- Job: one of two front supports that hold the vessel plate of a dissolution tester above its base.
- The two plates are 12 mm thick with 229 mm between their faces; four rear legs set the same distance.
- On the post's axis each plate has a countersunk hole for an M6 screw, which reaches 13 mm past the plate.
- Load: about 200 N downward, from water, vessels, plate and the overhanging head.
- Room: a water bath with a 318 mm deep flange must slide out sideways behind the post. The next obstacle is a leg whose face is 330.5 mm behind the post's axis.
- Surroundings: splashes of water and dilute acid, in full view of the user.
- Needed: 1,000 a year.

The load hardly matters: 200 N on a 19 mm bar is under 1 MPa. Length and room decide the part. The bath's flange leaves 330.5 − 318 = 12.5 mm from the axis to the post's rear face. A 19 mm bar uses 9.5 mm of it, so the bath passes with 3 mm to spare.

I choose 303 stainless bright bar. It needs no coating if splashes are wiped off, turns easily, and its drawn surface can stay as the visible finish. The lathe only faces it to 229 mm, to match the legs, and taps both ends.

Each M6 thread is 15 mm deep, so a screw that enters 13 mm clamps the plate before it reaches the thread's end. A 0.5 mm chamfer at both ends takes off the sharp edge and lets the end face sit flat on the plate.

The model, in build123d:

```python
"""Front post."""

from typing import NamedTuple
from build123d import *

UP = (0, 0, 1)
DOWN = (0, 0, -1)
CUT = Mode.SUBTRACT
EDGE = 0.5  # chamfer round both ends of the post
POST_D, POST_L = 19, 229
COARSE = {3: 0.5, 4: 0.7, 5: 0.8, 6: 1, 8: 1.25, 10: 1.5}
CLEARANCE = {3: 3.4, 4: 4.5, 5: 5.5, 6: 6.6, 8: 9}
COUNTERBORE = {3: 6, 4: 8, 5: 10, 6: 11}


class Holes(NamedTuple):
    """Like holes: kind is drill, ream, bore, tap, counterbore or countersink; d is the screw's size for the last three."""

    kind: str
    d: float
    at: list
    depth: float
    way: tuple = DOWN
    blind: bool = False
    seat: float = 0
    fine: float = 0

    @property
    def pitch(self):
        return self.fine or COARSE[self.d]

    @property
    def core(self):
        return round((self.d - self.pitch) * 20) / 20

    @property
    def core_depth(self):
        return self.depth + 3 * self.pitch


def facing(point, way):
    """A place whose z points along way."""
    return Plane(origin=point, z_dir=way).location


class Rounded(NamedTuple):
    d: float
    z: float
    r: float


def half_section(*corners):
    """The half section of a round piece from its corners: (diameter, z), (diameter, z, chamfer) or Rounded."""
    points, outline = [Vector(c[0] / 2, c[1]) for c in corners], []
    for k, (corner, point) in enumerate(zip(corners, points)):
        neighbours, chamfered = (points[k - 1], points[(k + 1) % len(points)]), len(corner) > 2 and not isinstance(corner, Rounded)
        outline += [point + (n - point).normalized() * corner[2] for n in neighbours] if chamfered else [point]
    with BuildSketch(Plane.XZ) as section:
        with BuildLine():
            Polyline(outline, close=True)
        make_face()
        for corner, point in zip(corners, points):
            if isinstance(corner, Rounded):
                fillet(section.vertices().sort_by_distance(point)[0], corner.r)
    return section.sketch


def ring_section(bore, d, z0, z1, edge=0):
    e = (edge,) if edge else ()
    return half_section((bore, z0, *e * bool(bore)), (d, z0, *e), (d, z1, *e), (bore, z1, *e * bool(bore)))


def drill(*groups):
    for h in groups:
        if h.kind == "tap" and h.blind:
            wall = [(h.d, 0), (h.d, -h.depth), (h.core, -h.depth), (h.core, -h.core_depth), (0, -h.core_depth - 0.3 * h.core)]
        elif h.kind == "counterbore":
            wall = [(COUNTERBORE[h.d], 0), (COUNTERBORE[h.d], -h.seat), (CLEARANCE[h.d], -h.seat), (CLEARANCE[h.d], -h.depth), (0, -h.depth)]
        elif h.kind == "countersink":
            wall = [(2.3 * h.d, 0), (CLEARANCE[h.d], CLEARANCE[h.d] / 2 - 1.15 * h.d), (CLEARANCE[h.d], -h.depth), (0, -h.depth)]
        elif h.kind == "drill" and h.blind:
            wall = [(h.d, 0), (h.d, -h.depth), (0, -h.depth - 0.3 * h.d)]
        elif h.seat:
            wall = [(h.d + 2 * h.seat, 0), (h.d, -h.seat), (h.d, -h.depth), (0, -h.depth)]
        else:
            wall = [(h.d, 0), (h.d, -h.depth), (0, -h.depth)]
        cutter = revolve(half_section((0, 0), *wall), Axis.Z, mode=Mode.PRIVATE)
        with Locations(*[facing(point, -Vector(h.way)) for point in h.at]):
            add(cutter, mode=CUT)


def end_taps(m, depth, z0, z1):
    return [Holes("tap", m, [(0, 0, z0)], depth, UP, blind=True), Holes("tap", m, [(0, 0, z1)], depth, DOWN, blind=True)]


POST_HOLES = end_taps(6, 15, 0, POST_L)

with BuildPart() as post:
    revolve(ring_section(0, POST_D, 0, POST_L, EDGE), Axis.Z)
    drill(*POST_HOLES)

result = post.part
```
